- Hangs a drone's payload mount under the belly, on four rubber dampers.
- Datum: the belly's mounting face, z = 0, above the payload's axis; y aft.
- Belly: 48 mm wide, y -28 to 36; M3 screws from below at x ±19, y -6 and 30.
- Dampers: 8 mm necks made for 2.5 mm sheet, heads 13 mm across. Neck centres on the sheet's lower side: x ±56.1, y ±42, z -13.1. Lower ends lean inward 30 degrees.
- Payload socket: 48 mm across, top at z -4.9, with a lock on its side that reaches z -4.7 within 28.5 mm of the axis. Both must be free to rise 2 mm. Its 19 mm tower, with a cable plug, passes up the middle and sways with the rubber. The tower's foot flares from 19 mm at z -2.5 to 27 mm at z -4.9.
- Payload: 25 N.
- Outdoors, vibration.
- 120 a year.

The damper necks fix the thickness at 2.5 mm, and the dampers lean 30 degrees. A flat laser-cut blank with four arms bent down by that angle meets both, with far less waste than milling.

6061-T6 cracks in tight bends, so the inside radius is 6.5 mm, 2.6 times the thickness. The arms are 12 mm wide and end in 21 mm eyes, which leave 6.5 mm of metal round each neck. A quarter of 25 N, 20 mm from the bend, gives about 10 MPa there. The front screw holes carry more: the same force acts 36 mm ahead of them, on a 13 mm strip less the countersink (section modulus 7.7 mm³), and bends it with about 29 MPa. 6061-T6 yields at about 276 MPa, so shocks have ample room.

The middle is 54 mm wide, to cover the belly's face. A 28 x 70 mm opening lets the tower and its plug sway: 4.5 mm to each side at rest, and 1.2 mm at the flared foot when the socket has risen 2 mm.

The two front screws lie over the payload socket. Their holes are countersunk from below, so the heads are flush. The socket keeps 2.4 mm to rise, and the lock on its side 2.2 mm. The rear pair lies outside the socket and has plain holes.

The model, in FreeCAD:

```python
"""Upper damper plate. z = 0 is its lower face, 2.5 mm below the belly's mounting face; x = y = 0 is the payload's axis.

MOUNT_SCREWS has the drone's own y, in which the payload's axis lies at GIMBAL_Y.
"""

import math
import FreeCAD as App
import Part
from FreeCAD import Vector

GIMBAL_Y = -50
MOUNT_SCREWS = [(sx * 19, y) for y in (-56, -20) for sx in (1, -1)]
ADAPTER_HALF = 24
MOUNT_T = 2.5
MOUNT_BEND = 6.5
DAMPER_TILT = 30
DAMPER_Y = 42
DAMPER_ARM = 12
DAMPER_EYE = 21
DAMPER_NECK = 8
UPPER_BEND_X = 36
UPPER_REACH = 19.5
Y, Z = Vector(0, 1, 0), Vector(0, 0, 1)
CLEAR = {2: 2.4, 2.5: 2.9, 3: 3.4, 4: 4.5}


def block(x0, x1, y0, y1, r=0):
    """A plate-thick block, its upright edges rounded to r."""
    box = Part.makeBox(x1 - x0, y1 - y0, MOUNT_T, Vector(x0, y0, 0))
    if r:
        upright = [e for e in box.Edges if e.BoundBox.ZLength > MOUNT_T / 2]
        box = box.makeFillet(r, upright)
    return box


def countersunk(shape, places, d, depth):
    """Cuts screw holes up from z = 0, with the heads' cones in the lower face."""
    r = CLEAR[d] / 2
    lead = 1.15 * d - r
    for x, y in places:
        shape = shape.cut(Part.makeCylinder(r, depth, Vector(x, y, 0)))
        shape = shape.cut(Part.makeCone(r + lead, r, lead, Vector(x, y, 0)))
    return shape


def damper_tab(reach, blend=3):
    """A bent-down arm's flat part, from the end of its bend."""
    r, half = DAMPER_EYE / 2, DAMPER_ARM / 2
    eye = Vector(reach, 0, 0)
    back = math.sqrt((r + blend) ** 2 - (half + blend) ** 2)

    def blend_points(side):
        """The blend's end on the bar, its middle and its end on the disc."""
        centre = Vector(reach - back, side * (half + blend), 0)
        to_bar = Vector(0, -side, 0)
        to_eye = (eye - centre).normalize()
        middle = (to_bar + to_eye).normalize()
        return centre + to_bar * blend, centre + middle * blend, centre + to_eye * blend

    bar_low, mid_low, disc_low = blend_points(-1)
    bar_high, mid_high, disc_high = blend_points(1)
    root_low, root_high = Vector(0, -half, 0), Vector(0, half, 0)
    edges = [
        Part.LineSegment(root_low, bar_low).toShape(),
        Part.Arc(bar_low, mid_low, disc_low).toShape(),
        Part.Arc(disc_low, Vector(reach + r, 0, 0), disc_high).toShape(),
        Part.Arc(disc_high, mid_high, bar_high).toShape(),
        Part.LineSegment(bar_high, root_high).toShape(),
        Part.LineSegment(root_high, root_low).toShape(),
    ]
    tab = Part.Face(Part.Wire(edges)).extrude(Z * MOUNT_T)
    return tab.cut(Part.makeCylinder(DAMPER_NECK / 2, MOUNT_T, eye))


def tab_place(bend_x, y):
    """The underside of a bent-down arm, at the end of its bend."""
    bend = App.Placement(Vector(bend_x, y, -MOUNT_BEND), App.Rotation(Y, DAMPER_TILT))
    return bend * App.Placement(Vector(0, 0, MOUNT_BEND), App.Rotation())


def damper_plate(middle, bend_x, reach):
    arms = []
    for side in (1, -1):
        for y in (DAMPER_Y, -DAMPER_Y):
            y0, y1 = y - DAMPER_ARM / 2, y + DAMPER_ARM / 2
            root = Part.Face(Part.makePolygon([
                Vector(bend_x, y0, 0),
                Vector(bend_x, y1, 0),
                Vector(bend_x, y1, MOUNT_T),
                Vector(bend_x, y0, MOUNT_T),
                Vector(bend_x, y0, 0),
            ]))
            bend = root.revolve(Vector(bend_x, 0, -MOUNT_BEND), Y, DAMPER_TILT)
            tab = damper_tab(reach).transformed(tab_place(bend_x, y).toMatrix())
            arms += [s.rotated(Vector(0, 0, 0), Z, 90 - 90 * side) for s in (bend, tab)]
    return middle.multiFuse(arms).removeSplitter()


def upper_middle():
    outer, inner = DAMPER_Y + DAMPER_ARM / 2, DAMPER_Y - DAMPER_ARM / 2
    middle = block(-UPPER_BEND_X, UPPER_BEND_X, -outer, outer)
    # the notches between the arms run out past the plate's sides
    waist, beyond = ADAPTER_HALF + 3, UPPER_BEND_X + 10
    middle = middle.cut(block(waist, beyond, -inner, inner, 4))
    middle = middle.cut(block(-beyond, -waist, -inner, inner, 4))
    middle = middle.cut(block(-14, 14, -inner, inner - 2, 5))
    for x, y in MOUNT_SCREWS[2:]:
        middle = middle.cut(Part.makeCylinder(CLEAR[3] / 2, MOUNT_T, Vector(x, y - GIMBAL_Y, 0)))
    return middle


KEY_HOLES = [(x, y - GIMBAL_Y) for x, y in MOUNT_SCREWS[:2]]

plate = damper_plate(upper_middle(), UPPER_BEND_X, UPPER_REACH)
plate = countersunk(plate, KEY_HOLES, 3, MOUNT_T)  # the front heads lie flush, so that the release socket has its 2.4 mm to rise

result = plate
Part.show(result)
```
